- Grips the loose end of a toothed belt and moves to tighten it, with the machine assembled.
- Datum: the plane of the belt's land between its teeth, on the belt's centre line. The belt is HTD 8M, 20 mm wide, with steel cords, 3.3 m long, teeth down.
- Guides: two hardened 6 mm pins, 17 apart, 10.2 below the datum. They stand 35 mm out of a fixed block.
- An M5 screw midway between the pins, at the same height, pulls this part toward that block. Its tip reaches 30 mm past the block's face. It is an ISO 4762 M5 x 60 with a locking coat, threaded over its last 22 mm.
- The starting gap is 16 mm.
- A lid on top is held by four M3 screws, 30 apart across and 32 along.
- Belt tension 400 N, peaks of 790 N.
- For 300 machines a year, two each: 600.

This part must slide under load without tipping, because the belt pulls 10.9 mm above the screw. The pins take that moment: 790 × 10.9 / 2 on a 6 mm pin is about 200 MPa, fine for hardened steel.

The body is milled from 6061-T6 flat bar, 40 x 56 x 16.7. Seven cross grooves at 8 mm pitch hold seven belt teeth, 113 N each at the peak.

Two bores of 6.1 mm slide on the pins. They are 35 deep, as long as the pins stand out, so the pins don't stop the clamp before the gap closes. At the start 19 mm of pin is already engaged. The M5 thread between them is 29 deep, but the screw has only 22 mm of thread: it begins with 14 mm of grip and can close 8 of the 16 mm gap before its plain shank meets the clamp. That is enough: the steel-cord belt stretches by under 0.1% at 400 N, some 3 mm at most over 3.3 m. Four M3 threads beside the belt hold the lid. Nothing else ties the block down, so one screw sets the tension.

CAD program (build123d, mm):

```python
"""Tension clamp. Slides on the fixed block's two pins. One self-locking screw, turned from the far side of that block, draws the belt to 400 N and holds it there.

z = 0 is the underside; the brief's datum, the plane of the belt's land, is the top face at z = 16.73. The belt runs along y, and the fixed block lies toward -y.
"""

import math
from build123d import *

PITCH = {3: 0.5, 4: 0.7, 5: 0.8, 6: 1, 8: 1.25}
CORE = {3: 2.5, 4: 3.3, 5: 4.2, 6: 5, 8: 6.8}
RUN_OUT = 3  # pitches of drilled hole under a blind thread
LEAD_IN = 0.5
BELT_PITCH = 8
BELT_LAND = 0.686
PULLEY_TEETH, PULLEY_Z = 18, 28
FEED = PULLEY_TEETH * BELT_PITCH  # mm a turn
PULLEY_R = FEED / (2 * math.pi)
CLAMP_W, CLAMP_TEETH, CLAMP_BOTTOM = 40, 7, 33.5
CLAMP_L = CLAMP_TEETH * BELT_PITCH
CLAMP_TOP = PULLEY_Z + PULLEY_R - BELT_LAND
CLAMP_H = CLAMP_TOP - CLAMP_BOTTOM
CLAMP_GROOVE_D, CLAMP_GROOVE_DEEP = 6, 3.6
CLAMP_GROOVE_YS = [(k - CLAMP_TEETH // 2) * BELT_PITCH for k in range(CLAMP_TEETH)]
CLAMP_HOLE_X = 15
LID_HOLES = [(s * CLAMP_HOLE_X, t * 2 * BELT_PITCH) for s in (-1, 1) for t in (-1, 1)]
TENSION_Z = 6.5
TENSION_THREAD = 29
GUIDE_L = 50
GUIDE_X = 8.5
GUIDE_DEEP = 15
GUIDE_BORE = 6.1
GUIDE_WAY = GUIDE_L - GUIDE_DEEP
Y = Vector(0, 1, 0)
Z = Vector(0, 0, 1)
UP = (Align.CENTER, Align.CENTER, Align.MIN)
DOWN = (Align.CENTER, Align.CENTER, Align.MAX)
ALONG_X = Plane.YZ  # sketches in y and z


def facing(normal, points):
    """Places for holes that enter a face with this outward normal."""
    return Locations(*[Plane(origin=p, z_dir=normal).location for p in points])


def drill(d, depth):
    Cylinder(d / 2, depth, align=DOWN, mode=Mode.SUBTRACT)


def tap(m, depth, run_out=RUN_OUT):
    """A blind thread over its drilled run-out."""
    drill(m, depth)
    drill(CORE[m], depth + run_out * PITCH[m])


def seat(d, depth, lead_in=LEAD_IN):
    """A fitted bore with its lead-in."""
    drill(d, depth)
    Cone(d / 2, d / 2 + lead_in, lead_in, align=DOWN, mode=Mode.SUBTRACT)


def toothed_block():
    with BuildPart() as clamp:
        Box(CLAMP_W, CLAMP_L, CLAMP_H, align=UP)
        with BuildSketch(ALONG_X):
            with Locations(*[(y, CLAMP_H) for y in CLAMP_GROOVE_YS]):
                SlotOverall(2 * CLAMP_GROOVE_DEEP, CLAMP_GROOVE_D, rotation=90)
        extrude(amount=CLAMP_W / 2, both=True, mode=Mode.SUBTRACT)
        with facing(-Z, [(x, y, 0) for x, y in LID_HOLES]):
            drill(3, CLAMP_H)
    return clamp.part


with BuildPart() as clamp:
    add(toothed_block())
    with facing(-Y, [(s * GUIDE_X, -CLAMP_L / 2, TENSION_Z) for s in (-1, 1)]):
        seat(GUIDE_BORE, GUIDE_WAY)
    with facing(-Y, [(0, -CLAMP_L / 2, TENSION_Z)]):
        tap(5, TENSION_THREAD)

result = clamp.part
```
